This is the front skin of a patrol robot's tower, from 278 to 1,272 mm above the floor, leaning back 8 degrees from a face that starts 270 mm ahead of the robot's middle. Its rear edges meet flat side walls 55 mm behind the face, 476 mm apart at the bottom and 225 mm at the top, and it is held by M5 threads in the frame on each side, 70, 480 and 880 mm up the face and 47 mm behind it. A flat white panel (281 to 890 mm up, 308 mm wide below and 158 above) is bonded to it, a flat removable grille (1,016 to 1,216 mm up, 88 mm wide below and 136 above) covers an air intake with a fan duct bonded behind, it must stand knocks in a damp hall, and two are needed a year.

A skin a metre tall at two a year suits thermoforming: 3.5 mm ABS over one tool, about 3 mm thick afterwards, then trimmed, routed and painted.

The two flat parts bonded or laid on it set the front. I keep a flat middle face between two creases, 165 mm apart at the panel's top edge, where the panel is 158 mm wide, and let facets fall away to the corners. The returns have 3 degrees of draft and 14 mm corners, so the sheet releases and doesn't thin too much. At the top a 64 mm radius turns the face back to a level top edge. Beside it the returns run straight on in the plane they have below, so that the rear edges stay flush with the side walls up to the walls' top, 1,255 mm above the floor. Returns that close in with the radius would leave the edges up to 4 mm inside the walls' outer faces from 1,210 mm up. Between panel and grille the face slopes back by a further 10 mm.

The intake opening is routed 7 mm smaller than the grille all round, which leaves a ledge for it to lap. The six side holes are 6.6 mm for M5 screws, which leaves 0.8 mm of play each way. That doesn't take up the scatter of forming and welding, which can reach 2 or 3 mm over the 810 mm between the end holes. So they aren't drilled to the drawing: with the skin held in place on the frame and the side walls off, they are marked from inside through the threads, then drilled.

CAD program (FreeCAD, mm):

```python
"""Front shell. The origin is the middle of the face's lower edge, 278 above the floor; y runs up the face, and z points out of it."""

import math
import FreeCAD as App
import Part
from FreeCAD import Vector


def sin(degrees):
    return math.sin(math.radians(degrees))


def cos(degrees):
    return math.cos(math.radians(degrees))


def tan(degrees):
    return math.tan(math.radians(degrees))


X = Vector(1, 0, 0)
SIDES = (1, -1)  # the robot's left (+x), then its right
CLEAR = {3: 3.4, 4: 4.5, 5: 5.5, 6: 6.6, 8: 9}  # clearance holes, ISO 273
TOWER_Z, TOWER_HW, SIDE_LEAN = 278, 238, 7.2
FACE_LEAN = 8
FRONT_TOP = 1272
SHELL_DEPTH, SHOULDER_R, CORNER_R, DRAFT, WALL = 55, 64, 14, 3, 3
FOOT_CREASE, WAIST_CREASE, TOP_CREASE, WAIST_Z = 162, 70, 92, 1000  # half widths of the tower's flat middle face
CHEST_Z, CHEST_CREASE, CHEST_SETBACK = 895, 82, 10  # between panel and grille the front leans further back; above the waist it comes forward again
GRILLE = (1016, 1216, 44, 68, 9)
GRILLE_LAP = 7
TAB_RUN = (70, 480, 880)
TAB_HOLE = 47


def half_width(z):
    """The tower's side plane at height z."""
    return TOWER_HW - (z - TOWER_Z) * tan(SIDE_LEAN)


def up_face(z):
    return (z - TOWER_Z) / cos(FACE_LEAN)


def shell_half(run):
    """Half width of a shell at its rim, so far up its face."""
    return half_width(TOWER_Z + run * cos(FACE_LEAN) - SHELL_DEPTH * sin(FACE_LEAN))


def outline(points, radii, grow=0):
    """A polygon, grown or shrunk, with one radius for each corner."""
    points = [Vector(*p) for p in grown(points, grow)]
    corners = []
    for before, point, after, r in zip(points[-1:] + points[:-1], points, points[1:] + points[:1], radii):
        a = (before - point).normalize()
        b = (after - point).normalize()
        half = math.degrees(a.getAngle(b)) / 2
        reach = r / tan(half)
        middle = point + (a + b).normalize() * (r / sin(half) - r)
        corners.append((point + a * reach, middle, point + b * reach))
    edges = []
    for corner, following, r in zip(corners, corners[1:] + corners[:1], radii):
        if r:
            edges.append(Part.Arc(*corner).toShape())
        edges.append(Part.LineSegment(corner[2], following[0]).toShape())
    return Part.Wire(edges)


def shifted(points, by):
    """A polyline moved to its right by so much, corners kept sharp."""
    ways = [(Vector(*b) - Vector(*a)).normalize() for a, b in zip(points, points[1:])]
    sides = [Vector(way.y, -way.x, 0) for way in ways]
    moved = [Vector(*p) + (a + b) * (by / (1 + a.dot(b))) for p, a, b in zip(points, sides[:1] + sides, sides + sides[-1:])]
    return [(p.x, p.y) for p in moved]


def grown(points, by):
    """An anticlockwise polygon with its sides moved outward."""
    return shifted([points[-1], *points, points[0]], by)[1:-1] if by else list(points)


def face_panel(panel, grow=0, z=0):
    """A rounded trapezium on the tower's face."""
    bottom, top, below, above, radius = panel
    corners = [(-below, up_face(bottom)), (below, up_face(bottom)), (above, up_face(top)), (-above, up_face(top))]
    wire = outline(corners, [max(radius + grow, 6)] * 4, grow)
    return Part.Face(wire.translated(Vector(0, 0, z)))


def faceted(crease, half, facet, rim, inset, setback=0, spread=tan(DRAFT)):
    """A section across a formed shell: flat middle, two facets, round corners, returns that spread so much with depth. Depth runs along -y, to 6 past the rim."""
    deep = rim + 6 + inset
    drop = (half - crease - (rim - setback) * spread) / (1 / tan(facet) - spread)
    right = [(half + (deep - rim) * spread, -deep), (crease + drop / tan(facet), -setback - drop), (crease, -setback)]
    corners = right + [(-x, y) for x, y in right[::-1]]
    return outline(corners, [0, CORNER_R - inset, 0, 0, CORNER_R - inset, 0], -inset)


def shoulder_run(top):
    return up_face(top) - SHOULDER_R * cos(FACE_LEAN) + SHELL_DEPTH * tan(FACE_LEAN)


def shoulder_returns(shoulder, a):
    """Half width and spread of a section turned by a: its returns stay in the plane they have below, so the rim stays flush with the side walls."""
    reach = SHOULDER_R - SHELL_DEPTH  # from the shoulder's centre
    half = shell_half(shoulder + reach * sin(a)) + reach * (1 - cos(a)) * tan(DRAFT)
    return half, tan(SIDE_LEAN) * cos(FACE_LEAN) * sin(a) + tan(DRAFT) * cos(a)


def shell_body(top, waist, inset, setback):
    """A tower shell's outside (inset 0) or inside: y runs up its face, z points out of it. The shoulder turns back to a level top."""
    shoulder = shoulder_run(top)
    rows = [
        (-20, FOOT_CREASE + 2, 18, 0),
        (up_face(CHEST_Z), CHEST_CREASE, 16, 0),
        (up_face(WAIST_Z), waist, 13, setback),
        (shoulder, TOP_CREASE, 21, 0),
    ]
    turns = [0, 22, 44, 66, 88]

    front = []
    for run, crease, facet, back in rows:
        section = faceted(crease, shell_half(run), facet, SHELL_DEPTH, inset, back)
        section.Placement = App.Placement(Vector(0, run, 0), App.Rotation(X, 90))
        front.append(section)

    bend = []
    for a in turns:
        half, spread = shoulder_returns(shoulder, a)
        section = faceted(TOP_CREASE - 8 * sin(a), half, 21 - a / 7, SHELL_DEPTH, inset, spread=spread)
        start = Vector(0, shoulder + SHOULDER_R * sin(a), SHOULDER_R * (cos(a) - 1))
        section.Placement = App.Placement(start, App.Rotation(X, 90 - a))
        bend.append(section)

    return Part.makeLoft(front, True, True).fuse(Part.makeLoft(bend, True, False, False, 8))


def tab_hole(run, side):
    """A screw's hole through a shell's return, from inside to outside. In the shell's own coordinates."""
    normal = Vector(side, tan(SIDE_LEAN) * cos(FACE_LEAN), tan(DRAFT)).normalize()
    x = shell_half(run) - (SHELL_DEPTH - TAB_HOLE) * tan(DRAFT) - WALL / cos(DRAFT)
    return Part.makeCylinder(CLEAR[6] / 2, WALL + 2, Vector(side * x, run, -TAB_HOLE) - normal, normal)


def shell(top, waist, setback):
    behind_rim = Part.makeBox(600, 1200, 100, Vector(-300, -100, -SHELL_DEPTH - 100))
    below_foot = Part.makeBox(600, 100, 400, Vector(-300, -100, -200)).rotated(Vector(0, 0, 0), X, FACE_LEAN)
    body = shell_body(top, waist, 0, setback).cut(behind_rim).cut(below_foot)
    body = body.cut(shell_body(top, waist, WALL, setback))
    for side in SIDES:
        for run in TAB_RUN:
            body = body.cut(tab_hole(run, side))
    return body


window = face_panel(GRILLE, -GRILLE_LAP, 1).extrude(Vector(0, 0, -CHEST_SETBACK - WALL - 2))
result = shell(FRONT_TOP, WAIST_CREASE, CHEST_SETBACK).cut(window)
Part.show(result)
```
